Each arm of a small quadcopter ends in a bare metal tongue, which would mark walls and furniture. Cover it with something that cushions a crash.

Distances run outward from the motor's axis along the arm. At 5.5 mm the arm has a shoulder 5.2 mm wide. From there the tongue, 2.4 mm wide and 2 mm thick, runs to 9.6 mm and ends in a round bulb 2.8 mm across. The corners between tongue and shoulder have a radius of 0.8 mm. All edges of the arm are square to its faces. Above the arm turns the motor's bell, 12.4 mm across: it reaches 6.2 mm from the axis, and its underside is 1.65 mm above the arm's top face. The cover must stay clear of it.

The worst hit is 25 N straight in along the arm. The cover must go on by hand, stay on through vibration and crashes, and come off for replacement without tools. There are four on each craft, which makes 12,000 a year.

It has to cushion and grip at once, so it is a soft TPU moulding with no separate fastener. At 12,000 a year a mould with one slide for the socket is worth having.

The socket is 2.2 mm wide, 2 mm high and 4.2 mm deep. It is 0.2 mm narrower than the tongue, and the bulb stretches it by 0.6 mm and so keeps it from shaking off. The sides of its mouth are chamfered by 0.6 mm to start the bulb and to make room for the radii at the shoulder; the soft mouth gives the last 0.05 mm.

Outside, the bumper is 5.2 mm long and narrows from 7 mm at the shoulder to 3.5 mm at the tip. Skins of 0.7 mm above and below make it 3.4 mm high. The upper one passes under the bell with 1.65 - 0.7 = 0.95 mm to spare. About 1 mm of TPU lies ahead of the tongue. If the bulb alone took the hit, it would press there with 25 / (2.8 x 2) = 4.5 MPa; the shoulder behind the mouth shares it. Rounded outer edges are kinder to what it strikes.

The part in build123d (millimetres):

```python
"""Bumper. Its mouth lies at the origin and it points along x."""

from build123d import *

PLATE_T = 2
HORN_END = 5.5
TONGUE_END = 9.6
TONGUE_W = 2.4
BUMPER_END, BUMPER_W, BUMPER_TIP_W, BUMPER_SKIN, BUMPER_GRIP = 10.7, 7, 3.5, 0.7, 0.2


def rounded(points, radius):
    """A polygon with all its corners rounded."""
    with BuildSketch() as shape:
        with BuildLine():
            Polyline(*points, close=True)
        make_face()
        if radius:
            fillet(shape.vertices(), radius)
    face = shape.face()
    return face if face.normal_at().Z > 0 else -face


length, height = BUMPER_END - HORN_END, PLATE_T + 2 * BUMPER_SKIN
with BuildPart() as bumper:
    with BuildSketch() as plan:
        add(rounded([(0, -BUMPER_W / 2), (length, -BUMPER_TIP_W / 2), (length, BUMPER_TIP_W / 2), (0, BUMPER_W / 2)], 0))
        fillet(plan.vertices().group_by(Axis.X)[-1], 1.4)
        fillet(plan.vertices().group_by(Axis.X)[0], 0.6)
    extrude(amount=height / 2, both=True)
    fillet(bumper.edges().group_by(Axis.Z)[0] + bumper.edges().group_by(Axis.Z)[-1], 0.4)
    with BuildSketch(Plane.YZ):
        Rectangle(TONGUE_W - BUMPER_GRIP, PLATE_T)
    extrude(amount=TONGUE_END - HORN_END + 0.1, mode=Mode.SUBTRACT)
    mouth = bumper.faces().sort_by(Axis.X)[0].inner_wires()[0].edges().filter_by(Axis.Z)
    chamfer(mouth, 0.6)

result = bumper.part
```
